This is the backbone of a small linear slide; 1,200 are needed a year. Sizes are from the tail end (x), the centreline (y) and the underside (z).

- Length 200 mm, top face at z 20, width at most 100 mm, mass at most 0.45 kg.
- Two guide rails, 12 mm wide and 155 mm long, lie on top at y ±30 from x 2. They have M3 screws at 25 mm pitch and must lie straight and parallel.
- Guide blocks pass 2.5 mm above the top face, from y 16.5 to 43.5 on each side.
- A bearing support stands on top, with M5 screws at x 166 and 177, y ±30, and 4 mm dowels at x 171.5, y ±20.
- Each end takes a plate with four M5 at y ±10 and ±30, z 10, and 4 mm dowels at y ±20, z 16.8.
- Users fix it from below and add switches at the sides, anywhere along it, without drilling.
- Loads: 300 N down, 518 N lengthwise. Indoors, 5 to 40 °C.

Fixing anywhere without drilling means T-slots, and slots along the whole length mean an extrusion. A solid bar of 80 × 20 × 200 mm would weigh 0.86 kg; the hollow section in 6063-T6 weighs about 0.35 kg. At 1,200 a year an own die is worthwhile, so the section can hold more than slots.

There are four slots above, four below and one in each side, with 6.2 mm mouths. The outer top slots lie at y ±30, under the rails, and take nuts for the rail and support screws.

A rib inside each rail, 3 mm wide and 1.8 mm high, gives it a straight edge. Its flank is milled together with the rail seat, and the blocks clear it by 0.7 mm. The ribs are cut away beyond the rails.

Four 4.2 mm core holes come from the die and only need tapping M5, 14 mm deep. At y ±20 the top is solid for 6.5 mm, so the 5.5 mm deep dowel holes keep a floor.

CAD program (CadQuery, mm):

```python
"""Base."""

import math
import cadquery as cq

PLATE_T = 10
BASE_L, BASE_H = 200, 20
CELL = 20  # pitch of the base's slots
BASE_W = 4 * CELL
SUPPORT_X = 170
RAIL_X = 12
M5 = 5
DOWEL_PRESS, DOWEL_PRESS_DEPTH = 3.98, 5.5  # tight in the base, where a flat floor stops it
DOWEL_Y, DOWEL_Z = CELL, 16.8
CELL_YS = [CELL * (k - 1.5) for k in range(4)]
BASE_R = 1
SLOT_MOUTH, SLOT_FLOOR = 6.2, 4.6
SLOT_STEP_W, SLOT_STEP_H = 7.2, 0.5
SLOT_ROOM, SLOT_DEPTH, WALL, DIE_R = 11, 6.4, 1.8, 0.4
SCORE_R, SCORE_OFFSETS = 0.2, (5.5, 7.2)
CORE_D, CORE_THREAD = 4.2, 14
NODE_H = 6.5  # solid metal for the dowels
RIB_W, RIB_H = 3, 1.8  # a reference shoulder inside each rail, which the blocks pass over
FOOT_L = 23
SUPPORT_DOWEL_X = SUPPORT_X + FOOT_L / 2
RAIL_L = 155
RAIL_W, RAIL_YS = 12, (CELL_YS[0], CELL_YS[-1])


def mirrored(half):
    """A closed outline from its right half."""
    return [*half, *((-u, v) for u, v in reversed(half)), half[0]]


RIB_YS = [y - math.copysign((RAIL_W + RIB_W) / 2, y) for y in RAIL_YS]


def t_slot(stepped):
    """A T-slot that opens upward, about the middle of its cell."""
    face, floor = CELL / 2, CELL / 2 - SLOT_DEPTH
    knee = floor + (SLOT_ROOM - SLOT_FLOOR) / 2
    half = [(SLOT_FLOOR / 2, floor), (SLOT_ROOM / 2, knee), (SLOT_ROOM / 2, face - WALL), (SLOT_MOUTH / 2, face - WALL), (SLOT_MOUTH / 2, face + 1)]
    slot = cq.Sketch().polygon(mirrored(half)).vertices("not >Y").fillet(DIE_R).reset()
    if stepped:
        step = cq.Sketch().rect(SLOT_STEP_W, 2 * SLOT_STEP_H).vertices().fillet(SCORE_R)
        slot = slot.push([(0, face)]).face(step).reset().clean()
    return slot


def hollow(node):
    """The room between two cells; with a node, its top is left solid."""
    face = CELL / 2
    waist, neck = SLOT_DEPTH, face - SLOT_ROOM / 2 - WALL
    knee = SLOT_FLOOR / 2 + waist - neck
    lower = [(neck, WALL - face), (neck, -knee), (waist, -SLOT_FLOOR / 2)]
    upper = [(u, -v) for u, v in reversed(lower)]
    if node:
        upper[1:] = [(waist + SLOT_FLOOR / 2 - face + NODE_H, face - NODE_H)]
    return cq.Sketch().polygon(mirrored(lower + upper)).vertices().fillet(DIE_R).reset()


def base_section():
    """The extruded section, about its middle: across is y, up is z."""
    plain, stepped, open_room, node_room = t_slot(False), t_slot(True), hollow(False), hollow(True)
    cells = [(y, 0) for y in CELL_YS]
    section = (
        cq.Sketch()
        .rect(BASE_W, BASE_H)
        .vertices()
        .fillet(BASE_R)
        .reset()
        .face(open_room, mode="s")
        .push([(-DOWEL_Y, 0), (DOWEL_Y, 0)])
        .face(node_room, mode="s")
        .reset()
        .push(cells)
        .circle(CORE_D / 2, mode="s")
        .face(plain, mode="s")
        .face(stepped, angle=180, mode="s")
        .reset()
    )
    for side, y in zip((-1, 1), RAIL_YS):
        scores = [(side * BASE_W / 2, way * offset) for offset in SCORE_OFFSETS for way in (-1, 1)]
        section = (
            section.push([(y, 0)])
            .face(stepped, angle=-90 * side, mode="s")
            .reset()
            .push(scores)
            .circle(SCORE_R, mode="s")
            .reset()
        )
    return section.clean()


base = cq.Workplane("YZ", origin=(0, 0, BASE_H / 2)).placeSketch(base_section()).extrude(BASE_L)

# The ribs end with the rails
ribs = (
    cq.Workplane("XY", origin=(RAIL_X - PLATE_T, 0, BASE_H))
    .pushPoints([(0, y) for y in RIB_YS])
    .box(RAIL_L, RIB_W, RIB_H, centered=(False, True, False))
)
base = base.union(ribs)

for end in (cq.Plane((BASE_L, 0, 0), (0, 1, 0), (1, 0, 0)), cq.Plane((0, 0, 0), (0, -1, 0), (-1, 0, 0))):
    base = (
        base.copyWorkplane(cq.Workplane(end))
        .pushPoints([(y, BASE_H / 2) for y in CELL_YS])
        .hole(M5, CORE_THREAD)
        .copyWorkplane(cq.Workplane(end))
        .pushPoints([(-DOWEL_Y, DOWEL_Z), (DOWEL_Y, DOWEL_Z)])
        .hole(DOWEL_PRESS, DOWEL_PRESS_DEPTH)
    )

base = (
    base.copyWorkplane(cq.Workplane("XY", origin=(0, 0, BASE_H)))
    .pushPoints([(SUPPORT_DOWEL_X - PLATE_T, y) for y in (-DOWEL_Y, DOWEL_Y)])
    .hole(DOWEL_PRESS, DOWEL_PRESS_DEPTH)
)

result = base
```
